Each battery module has two end cells whose current must reach a protection board just above them. One conductor is needed per cell.

- The cell's centre is 23 mm from the module's axis; the conductor is welded to the middle of its end.
- One of the two cells has its plus end up: a button 10 mm across, and round it the can's rim, which is minus and lies 0.5 mm lower. A fish-paper ring, 11 mm inside, 20.5 mm outside and 0.3 mm thick, covers the rim.
- Board: its underside is 1.5 mm above the cell end, and it is 1.6 mm thick.
- The board has a slot 14 mm from the axis, 0.4 x 8.2 mm, and is soldered on its upper face.
- The next module's live links lie 9.7 mm above the cell end; stay at least 3 mm below them.
- Current: 23.5 A for minutes, 27 A at peak.
- Heat from soldering and welding must not harm the cell, so both should be quick.
- Make 600 a year.

The current decides the metal: copper, in a strip 8 mm wide and 0.3 mm thick, which also fits the slot. About 16 mm of it has 0.0172 x 0.016 / 2.4 = 0.11 milliohm, so 27 A makes only 0.08 W.

The tab is an L. Its flat leg lies on the cell from 14 to 25 mm off the module's axis, so it covers the centre with 2 mm to spare for the weld. On the plus end it also crosses the can's minus rim, 0.2 mm above the paper ring. Without that ring a bent tab could short the cell, so the ring goes on before the tab is welded. The other leg stands up at 14 mm, straight into the slot. It ends about 5.6 mm above the cell, 2.5 mm proud of the board, which gives the solder a good fillet and leaves 4.1 mm to the next module's links.

The strip is thin enough to laser-weld quickly. It is cut flat and folded once, with an inside radius of 0.3 mm, equal to its thickness, which soft copper takes without cracking.

The part in CadQuery (millimetres):

```python
"""Terminal tab: x runs outward from the module's axis, y up from the cell's end."""

import cadquery as cq

CELL_CIRCLE = 23
LINK_W, LINK_T, TAB_R, TAB_H = 8, 0.3, 14, 5

bend = 1.5 * LINK_T
end = CELL_CIRCLE + 2
inner, outer = TAB_R + LINK_T / 2, TAB_R - LINK_T / 2
bend_x, bend_y = TAB_R + bend, LINK_T / 2 + bend
top = bend_y + TAB_H

result = (
    cq.Workplane("XY")
    .moveTo(end, 0)
    .lineTo(bend_x, 0)
    .tangentArcPoint((outer, bend_y), relative=False)
    .lineTo(outer, top)
    .lineTo(inner, top)
    .lineTo(inner, bend_y)
    .tangentArcPoint((bend_x, LINK_T), relative=False)
    .lineTo(end, LINK_T)
    .close()
    .extrude(LINK_W / 2, both=True)
)
```
